Three AA cells lie side by side in the belly of a plush toy, and their bay needs a closure that a child cannot open without a tool. Measured back from the opening's front edge and up from the belly's outer face, the opening is 56.9 mm long and 47.2 mm wide in a 2 mm floor, with a round-ended tongue 8.8 mm wide running on to 66.2 mm; an M2.5 nut is held 61.8 mm back and 5.8 mm up, over a round recess of 8.7 mm whose roof is 3.8 mm up and has a pocket in its middle, 4.9 mm wide and 0.6 mm deep, and two slots 4.4 mm wide, 7.4 mm either side of the centreline, run 1.9 mm ahead of the edge and open onto the floor's inner face, with 4 mm of height. The cells, 70 g in all, start 2.3 mm up and land on this part when the toy is dropped; 300,000 are needed a year.

One nut at the rear means one screw, so the front edge has to hold itself. I mould the door in ABS as a flat plate, 2 mm thick to lie flush with the floor, with 0.2 mm of gap all round.

Two hooks, 4 mm wide and 1.3 mm thick, stand on its inner face and reach 3.6 mm past the front edge. They go through the slots at a tilt and end up 1.5 mm over the solid floor, so cells falling on the door cannot push that edge out.

At the rear a boss of 8.1 mm rises 1.8 mm into the recess. It gives depth for a well 5.4 mm wide and 2.3 mm deep, which sinks a pan head 2.1 mm high and leaves 1.5 mm of plastic under it. The hole is 2.7 mm. An M2.5 × 6 screw then passes right through the nut. A nylon retaining washer, 4.5 mm wide and 0.4 mm thick, is pushed onto its thread behind the boss and lies in the roof's pocket: it cannot pass the 2.7 mm hole, so the screw stays on the open door, out of a child's mouth.

The model, in FreeCAD:

```python
"""Battery door, in the toy's own axes: x forward, z up.
The opening's front edge is at x = -35.8, the belly's outer face at z = 3.6."""

import math
import FreeCAD as App
import Part
from FreeCAD import Vector

DRAFT = 0.7
SHELL_WALL = 2
BOTTOM_Z = 3.6
FLOOR_Z = BOTTOM_Z + SHELL_WALL
BAY_X = (-91.5, -36)
BAY_WALL = 1.6
CELL_PITCH = 14.8
DOOR_Y, DOOR_SCREW_X, DOOR_SEAT_Z, DOOR_CUP_D = 23.4, -97.6, 7.4, 8.4


def block(x, y, z):
    """A box between limits."""
    (x0, x1), (y0, y1), (z0, z1) = sorted(x), sorted(y), sorted(z)
    return Part.makeBox(x1 - x0, y1 - y0, z1 - z0, Vector(x0, y0, z0))


Z = Vector(0, 0, 1)


def pin(start, way, length, d):
    return Part.makeCylinder(d / 2, length, Vector(*start), way)


def post(tip, way, length, d, draft=DRAFT):
    """A round boss, or the pin that forms a hole: d at its tip, growing by the draft along way."""
    return Part.makeCone(d / 2, d / 2 + length * math.tan(math.radians(draft)), length, Vector(*tip), way)


BAY_MID, BAY_L = sum(BAY_X) / 2, BAY_X[1] - BAY_X[0]


def door_outline(gap):
    x0 = BAY_MID - 0.5 - (BAY_L + 1 + 2 * gap) / 2
    x1 = BAY_MID - 0.5 + (BAY_L + 1 + 2 * gap) / 2
    y1 = DOOR_Y + gap
    r = 1 + gap
    k = r * (1 - math.sqrt(0.5))  # from a corner's sides to the middle of its arc
    cup_r = DOOR_CUP_D / 2 + gap

    def line(a, b):
        return Part.LineSegment(Vector(*a, BOTTOM_Z), Vector(*b, BOTTOM_Z)).toShape()

    def arc(a, b, c):
        return Part.Arc(Vector(*a, BOTTOM_Z), Vector(*b, BOTTOM_Z), Vector(*c, BOTTOM_Z)).toShape()

    return Part.Face(Part.Wire([
        line((x0, -cup_r), (x0, -y1 + r)),
        arc((x0, -y1 + r), (x0 + k, -y1 + k), (x0 + r, -y1)),
        line((x0 + r, -y1), (x1 - r, -y1)),
        arc((x1 - r, -y1), (x1 - k, -y1 + k), (x1, -y1 + r)),
        line((x1, -y1 + r), (x1, y1 - r)),
        arc((x1, y1 - r), (x1 - k, y1 - k), (x1 - r, y1)),
        line((x1 - r, y1), (x0 + r, y1)),
        arc((x0 + r, y1), (x0 + k, y1 - k), (x0, y1 - r)),
        line((x0, y1 - r), (x0, cup_r)),
        line((x0, cup_r), (DOOR_SCREW_X, cup_r)),
        arc((DOOR_SCREW_X, cup_r), (DOOR_SCREW_X - cup_r, 0), (DOOR_SCREW_X, -cup_r)),
        line((DOOR_SCREW_X, -cup_r), (x0, -cup_r)),
    ]))


door = door_outline(0).extrude(Z * SHELL_WALL)
door = door.fuse(post((DOOR_SCREW_X, 0, DOOR_SEAT_Z), -Z, DOOR_SEAT_Z - FLOOR_Z, DOOR_CUP_D - 0.3))
for y in (-CELL_PITCH / 2, CELL_PITCH / 2):  # hooks
    door = door.fuse(block((BAY_X[1] - 3, BAY_X[1] + BAY_WALL + 2), (y - 2, y + 2), (FLOOR_Z, FLOOR_Z + 1.3)))
door = door.cut(post((DOOR_SCREW_X, 0, DOOR_SEAT_Z - 1.5), -Z, 3, 5.4))
door = door.cut(pin((DOOR_SCREW_X, 0, BOTTOM_Z), Z, 5, 2.7))

result = door.removeSplitter()
Part.show(result)
```
